This conductor brings the inner end of a transformer's low-voltage coil out over the high-voltage coil to a busbar. It carries 152 A continuously, in a hot coil end.

Take y outward from the coil's axis and z upward from the end of the low-voltage winding. The first turn's outer face is at y = 107; the turn is two copper strips, each 11 mm high, one below the other from z = 0. The busbar is 25 mm wide, with its inner face at y = 255 and holes for M10 × 25 bolts at z = -17.5 and -47.5. Their nuts lie on the inner side, and a 1.6 mm washer under each head and nut.

On the way are packing rings up to z = 15 and a steel clamp with its underside at z = 55. The 6 kV winding reaches y = 187 and z = -15. Keep bare metal 60 mm from it; where the conductor crosses above, it gets 2.5 mm of tape and needs 40 mm. The lane is 32 mm wide, tape included.

900 a year.

The way out is up, across and down again, so this is a copper bar with two square bends. I use 25 × 5 mm, the busbar's width. That makes 152 / 125 = 1.2 A/mm², and 2.2 A/mm² beside a bolt hole. Taped, it is 30 mm wide and fits the lane.

The inner leg reaches 20 mm down the first turn, so the brazed lap takes in both strips. The crossing lies at z = 30 to 35. With its tape it passes 42.5 mm over the 6 kV winding and 17.5 mm under the clamp.

The outer leg's back lies at y = 255, against the busbar. Its inner face is 63 mm from the 6 kV winding, so the leg can be left bare for bolting. The finished joint can't: the bolts reach 25 - 10 - 1.6 = 13.4 mm further in, to about 50 mm from the winding, 10 mm too near for bare metal. So I have the joint wrapped in 2.5 mm of tape once it is tightened, over nuts and bolt ends too, from the crossing's tape down onto the busbar; that leaves 47 mm, where taped metal needs 40. The leg ends at z = -60, 12.5 mm below the lower of its two 11 mm holes.

Both bends have an inside radius of 5 mm, equal to the thickness.

CAD program (CadQuery, mm):

```python
"""LV start: the conductor from the inner end of the low-voltage coil.

y = 0 is the first turn's outer face, 107 from the coil's axis; z = 0 is the end of the winding.
The outer leg is left bare for bolting; the tightened joint is wrapped in 2.5 of tape, over nuts and bolt ends too.
"""

import cadquery as cq

SADDLE_Z = 170
RAIL_T = 20
CORE_STEPS = [(180, 30), (160, 51), (135, 66), (100, 81), (60, 90)]  # width of the sheets, and how far their packet reaches from the middle
WINDOW_H = 540
FOOT_T = 16
FOOT_PAD_T = 4
BORE_R = 99
CYLINDER_T = 3
LV_H = 470
LV_STRIP = (11, 5)
BAR_Y = 255
BAR_W = 25
BAR_T = 5
BAR_TOP_Z = 890
BAR_HOLES = (12.5, 42.5)  # from the end, as in a bar end 25 of DIN 43673
TERMINAL_RISE = 35
TERMINAL_LAP = 20
CLEAR = {4: 4.5, 5: 5.5, 8: 9, 10: 11, 12: 14, 16: 18}
YOKE_H = CORE_STEPS[0][0]
YOKE_Z = (WINDOW_H + YOKE_H) / 2  # from the middle of the core
FOOT_Z = SADDLE_Z + RAIL_T
CORE_Z = FOOT_Z + FOOT_T + FOOT_PAD_T + YOKE_H / 2 + YOKE_Z
LV_INNER_R = BORE_R + CYLINDER_T
LV_START_Y = LV_INNER_R + LV_STRIP[1]
TERMINAL_ZS = [BAR_TOP_Z - down - CORE_Z - LV_H / 2 for down in BAR_HOLES]  # its holes, from the end of the winding
radius = LV_START_Y

span = BAR_Y - radius
end_z = TERMINAL_ZS[-1] - BAR_HOLES[0]
terminal = (
    cq.Workplane("YZ")
    .polyline([
        (0, -TERMINAL_LAP),
        (0, TERMINAL_RISE),
        (span, TERMINAL_RISE),
        (span, end_z),
        (span - BAR_T, end_z),
        (span - BAR_T, TERMINAL_RISE - BAR_T),
        (BAR_T, TERMINAL_RISE - BAR_T),
        (BAR_T, -TERMINAL_LAP),
    ])
    .close()
    .extrude(BAR_W / 2, both=True)
    # bends, inside and outside
    .edges("|X and >>Z[-2]").fillet(BAR_T)
    .edges("|X and >Z").fillet(2 * BAR_T)
    .copyWorkplane(cq.Workplane("XZ", origin=(0, span, 0)))
    .pushPoints([(0, z) for z in TERMINAL_ZS])
    .circle(CLEAR[10] / 2)
    .cutBlind(BAR_T)
)

result = terminal
```
